An edging is needed to close the front of a sweeper's brush hood against loss of suction, while dirt still gets in beneath. Heights are from the floor. The hood's flat front face is 386 mm wide, starts at 23 mm, and has M4 threads at 29 mm, in the middle and 160 mm to each side. A bracket covers the face from 38 mm up. A clamping strip, 356 × 14 mm, will lie over the piece, centred on the threads. Two side brushes throw dirt in under the ends: from about 127 mm off the middle outward their bristles pass up to 9 mm high. The hood may sink by 2.4 mm as the main brush wears. Litter strikes the edge all day. Yearly need: 3,000.

The edge has to give way to litter and spring back, so it is 2 mm EPDM sheet, cut on a steel-rule die. The shape is flat, and a die costs little at this volume.

It is 384 mm wide, nearly the full face, and its top at 36 mm stays 2 mm under the bracket. Over the middle 240 mm the lower edge hangs 7 mm above the floor. That leaves a low gap for air and fine dirt, and taller pieces push the rubber aside. With the hood at its lowest the gap is still 4.6 mm.

The ends step up to 12.5 mm from 126 mm outward, so the side brushes pass beneath with 3.5 mm to spare, or about 1 mm when the hood has sunk. Three 4.5 mm holes take the M4 screws.

The part in build123d (millimetres):

```python
"""Front flap."""

import math
from build123d import *

CLEAR = {2: 2.4, 3: 3.4, 4: 4.5, 5: 5.5, 6: 6.6, 10: 10.5}  # clearance holes
FLAP_T, FLAP_Z, FLAP_STRIP, FLAP_SCREWS_Y = 2, 29, (356, 14), (-160, 0, 160)
FRONT_FLAP = [(120, 7), (126, 12.5), (192, 12.5)]
CUT = Mode.SUBTRACT


def outline(points, plane=Plane.XY):
    """A face through (u, v) or (u, v, corner radius)."""
    face = Face(Wire.make_polygon([p[:2] for p in points]))
    for u, v, r in (p for p in points if len(p) > 2):
        face = face.fillet_2d(r, [min(face.vertices(), key=lambda c: math.hypot(c.X - u, c.Y - v))])
    return plane * face


FLAP_SCREWS = [(y, FLAP_Z) for y in FLAP_SCREWS_Y]
edge = FRONT_FLAP

half = [*edge, (edge[-1][0], FLAP_Z + FLAP_STRIP[1] / 2)]
with BuildPart() as rubber:
    with BuildSketch():
        add(outline([(y, z, 2) for y, z in half + [(-y, z) for y, z in half[::-1]]]))
        with Locations(*FLAP_SCREWS):
            Circle(CLEAR[4] / 2, mode=CUT)
    extrude(amount=FLAP_T)

result = rubber.part
```
